The user sets each arm of a wafer polisher on an upright post and locks it with a lever. This part grips the post and carries the arm. Sizes in mm; x along the arm from the post's axis, heights from the arm's underside.
- Post: 17.97 diameter, greased. The freed arm turns, slides 8 and lifts off.
- Arm: a flat plate on top, with M3 screws at x -18, y ±8.5 and x 7, y ±13.
- Height sleeve: its flange, 24 across and 2 thick, lies directly under the arm.
- Stop pin: 4 x 12, radial on the arm's side, at -6, tip 6 from the axis. It meets a wall in the post.
- Locking lever: 45 long, with an M5 thread, behind the post.
- Torque: 6 N m at work, 28.6 N m with the arm blocked.
- A splash ring leaves 19 from the axis on the arm's side.
- Drops of pH 10 slurry.
- 240 a year.

Locking must not strain the arm's seat, so grip and seat are parted. The block is milled from 6061-T6, 20 mm high, with a round front of 18 mm radius and an ear behind. A 1.2 mm upright slit splits the ear. A level slit at -6 frees the jaws, 13.4 mm high, from the 5.4 mm above them that carries the arm. Without it the closing jaws would drag on the arm's rear screws.

Both slits end at the post's axis. The front half stays whole and holds the stop pin in a 3.98 mm press seat. The M5 screw crosses 19.5 mm behind the axis, its head sunk in one jaw while the lever pulls on the other.

With the clamp slack, a blocked arm could put 28.6 N m / 7.4 mm = 3.9 kN on the pin, which would lever in its aluminium seat. The lever must be tight at work, and this case needs a test. Black anodising only delays attack by slurry, so drops must be wiped off.

The model, in CadQuery:

```python
"""Clamp block. Heights here are over the bench: the arm's underside, the brief's zero, lies at z = 316."""

import cadquery as cq

POST_D = 18
ARM_LOW = 316
BLOCK_R, BLOCK_LOW, BLOCK_EAR, BLOCK_EAR_W, BLOCK_SLIT, BLOCK_SLIT_Z = 18, 296, 26, 26, 1.2, 310
ARM_SCREWS = [(x, side * y) for x, y in ((-18, 8.5), (7, 13)) for side in (-1, 1)]
ARM_TAPPED = [(ARM_SCREWS[:2], ARM_LOW - BLOCK_SLIT_Z), (ARM_SCREWS[2:], 8)]  # the first pair opens into the slit
CLAMP_X, CLAMP_Z, CLAMP_HEAD_Y, CLAMP_HEAD_D = -19.5, 302.5, 5.5, 9.5
SLEEVE_FLANGE = (24, 2)
INDEX_SEAT = 3.98
INDEX_Z = 310
CLEAR = {3: 3.4, 4: 4.5, 5: 5.5, 6: 6.6, 8: 9}
PITCH = {3: 0.5, 4: 0.7, 5: 0.8, 6: 1, 8: 1.25, 10: 1.5}
CORE = {3: 2.5, 4: 3.3, 5: 4.2, 6: 5, 8: 6.8, 10: 8.5}
CLAMP_AXIS = cq.Workplane("XZ", origin=(CLAMP_X, 0, CLAMP_Z))
INDEX_AXIS = cq.Workplane("YZ", origin=(BLOCK_R, 0, INDEX_Z))


def tapped(d, depth):
    """A blind tapped hole, down from z = 0, drilled three pitches deeper."""
    floor = -depth - 3 * PITCH[d]
    return (
        cq.Workplane("XZ")
        .polyline([(0, 0), (d / 2, 0), (d / 2, -depth), (CORE[d] / 2, -depth), (CORE[d] / 2, floor), (0, floor - 0.3 * CORE[d])])
        .close()
        .revolve(360, (0, 0, 0), (0, 1, 0))
    )


def arm_root(height):
    """The outline that the clamp block and the arm's root share, extruded up from z = 0."""
    ear = (
        cq.Workplane("XY", origin=(-BLOCK_EAR, 0, 0))
        .box(BLOCK_EAR, BLOCK_EAR_W, height, centered=(False, True, False))
        .edges("|Z and <X")
        .fillet(2)
    )
    return (
        cq.Workplane("XY")
        .circle(BLOCK_R)
        .extrude(height)
        .union(ear)
        .edges("|Z")
        .edges(cq.selectors.BoxSelector((-BLOCK_R, -BLOCK_R, -1), (0, BLOCK_R, height + 1)))
        .fillet(8)
    )


height = ARM_LOW - BLOCK_LOW
top = cq.Workplane("XY", origin=(0, 0, ARM_LOW))
block = (
    arm_root(height)
    .translate((0, 0, BLOCK_LOW))
    .cut(top.circle(POST_D / 2).extrude(-height))
    .cut(top.circle(SLEEVE_FLANGE[0] / 2).extrude(-SLEEVE_FLANGE[1]))
)
for screws, depth in ARM_TAPPED:
    for x, y in screws:
        block = block.cut(tapped(3, depth).translate((x, y, ARM_LOW)))

# this slit frees the jaws from the top, which carries the arm
block = block.cut(
    cq.Workplane("XY", origin=(-BLOCK_EAR, 0, BLOCK_SLIT_Z))
    .box(BLOCK_EAR, 2 * BLOCK_R + 2, BLOCK_SLIT, centered=(False, True, True))
)
block = block.cut(
    cq.Workplane("XY", origin=(-BLOCK_EAR, 0, BLOCK_LOW))
    .box(BLOCK_EAR, BLOCK_SLIT, height, centered=(False, True, False))
)

block = (
    block
    .cut(CLAMP_AXIS.circle(5 / 2).extrude(BLOCK_R))  # the screw is fast in this jaw
    .cut(CLAMP_AXIS.circle(CLEAR[5] / 2).extrude(-BLOCK_R))
    .cut(CLAMP_AXIS.workplane(offset=CLAMP_HEAD_Y).circle(CLAMP_HEAD_D / 2).extrude(BLOCK_R))
    .cut(INDEX_AXIS.circle(INDEX_SEAT / 2).extrude(-BLOCK_R))
)

result = block
```
